A sliding spool limits how fast oil leaves a cylinder, and it needs a sleeve to run in. Heights are from the floor of a blind bore in an aluminium saddle.

The bore is 7 mm, but 6.8 in its lowest 0.5 mm. A fitting closes it at 19.5 mm. The spool, 4.985 mm in diameter and 12 long, rests against that fitting and is pushed down 2.5 mm by the flow; it must then stop, with its main outlet shut. Its spring is 3.1 mm outside and stands on the bore's floor. Oil leaves sideways through a 3 mm passage at 6.5 mm.

Even with the spool right down, 1.6 l/min must still escape at 154 bar, but no more than 2.3 at 210, and cold oil should change this little. The sleeve's angle in the bore can't be controlled. 3,000 a year.

The spool's lower edge moves from 7.5 to 5.0 mm, so two 1.6 mm windows at 6.5 mm are open at rest and covered at the end. A step at 5 mm, where the 5 mm bore narrows to 3.5 for the spring, stops the spool there.

Below the step a 0.55 mm hole stays open always. At 154 bar oil leaves it at about 188 m/s: 0.65 × 0.238 mm² × 188 m/s is 1.7 l/min, and 2.0 at 210 bar. An inner groove keeps the spring off this hole and makes it only 0.6 mm long, so thick oil matters less.

Outside, a waist of 6.2 mm runs from 3 to 8.5 mm. It joins windows and hole to the passage at any angle.

The sleeve is turned from 42CrMo4 and is 19 mm long. Its 6.97 mm outside leaves a thin gap for retaining compound, so no press fit squeezes the spool's bore. The tapered foot clears the narrow bottom of the hole.

CAD program (CadQuery, mm):

```python
"""Flow sleeve."""

import cadquery as cq

SADDLE_L = 39
FLOW_DEPTH, SLEEVE_D, SLEEVE_L, SLEEVE_STEP, WINDOW_D = 26, 6.97, 19, 5, 1.6
SPOOL_D = 5
SPOOL_BORE = 3.5
WINDOW_Z = FLOW_DEPTH - SADDLE_L / 2
BASE_BLEED = 0.55
BLEED_GROOVE = (SPOOL_D, 3, 1.1)  # keeps the spring off the bleed hole, and the hole short for cold oil
BLEED_Z = BLEED_GROOVE[1] + BLEED_GROOVE[2] / 2
SLEEVE_WAIST = (6.2, BLEED_GROOVE[1], WINDOW_Z + 2 - BLEED_GROOVE[1])


def turn(*profile):
    """Revolves (diameter, z) points about z."""
    points = [(d / 2, z) for d, z in profile]
    return cq.Workplane("XZ").polyline(points).close().revolve(360, (0, 0), (0, 1))


def groove(sizes, surface):
    root, start, width = sizes
    return turn((root, start), (surface, start), (surface, start + width), (root, start + width))


SLEEVE_FOOT = [(SLEEVE_D - 0.6, 0), (SLEEVE_D, 1)]
bleed = BASE_BLEED

window_hole = cq.Workplane("YZ", origin=(SLEEVE_D / 2, 0, WINDOW_Z)).circle(WINDOW_D / 2).extrude(-SLEEVE_D)
bleed_hole = cq.Workplane("YZ", origin=(SLEEVE_D / 2, 0, BLEED_Z)).circle(bleed / 2).extrude(-SLEEVE_D / 2)

result = (
    turn((SPOOL_BORE, 0), *SLEEVE_FOOT, (SLEEVE_D, SLEEVE_L), (SPOOL_D, SLEEVE_L), (SPOOL_D, SLEEVE_STEP), (SPOOL_BORE, SLEEVE_STEP))
    .cut(groove(SLEEVE_WAIST, SLEEVE_D + 1))
    .cut(groove(BLEED_GROOVE, SPOOL_BORE - 1))
    .cut(window_hole)
    .cut(bleed_hole)
)
```
